A thin steel tube, 32 mm outside and 29 mm inside, hangs down through a robot's base axis to guide the cables, and this collar holds its upper end to the turning column. The collar stands on a machined seat 47 mm across, with a 32.1 mm hole for the tube and two M3 threads, 8 mm deep, on a 39 mm circle; the tube's end comes 3 mm above that seat and is bonded in. The load is only the tube's weight and the drag of cables that leave over the top edge and twist by up to 170° each way, and 1,500 are needed a year.

The cables rub here for the arm's whole life, so their path matters more than strength. I turn the collar from 6061 bar, drill two holes and tumble it to take off sharp edges.

It is 46 mm across and 5 mm high. The tube enters a 32.1 mm bore from below and stops against a ledge at 3 mm, which sets its height and leaves a thin gap for the retaining compound. Above the ledge the bore is 29 mm, flush with the inside of the tube, so the cables meet no step. A 1.5 mm bevel opens the mouth to 32 mm where they bend outward.

The screw heads, 5.5 mm across on the 39 mm circle, stay 0.75 mm outside the bevel and the same distance inside the rim. M3 × 10 screws reach 5 mm into the threads, which is ample for so small a load.

The model, in CadQuery:

```python
"""Base tube collar."""

import cadquery as cq

CLEAR = {3: 3.4, 4: 4.5, 5: 5.5, 6: 6.6, 8: 9, 10: 11}

TUBE_1 = (32, 1.5, 103, 46, 39)
COLLAR = 5


def tube_collar(tube):
    d, wall, _, outside, pcd = tube
    r = d / 2 + 0.05
    profile = [
        (r + 0.3, 0),
        (outside / 2, 0),
        (outside / 2, COLLAR),
        (d / 2 - wall + 1.5, COLLAR),
        (d / 2 - wall, COLLAR - 1.5),
        (d / 2 - wall, 3),
        (r, 3),
        (r, 0.3),
    ]
    return (
        cq.Workplane("XZ")
        .polyline(profile)
        .close()
        .revolve(360, (0, 0, 0), (0, 1, 0))
        # screws
        .faces(">Z")
        .workplane(origin=(0, 0, COLLAR))
        .polarArray(pcd / 2, 0, 360, 2)
        .hole(CLEAR[3])
    )


result = tube_collar(TUBE_1)
```
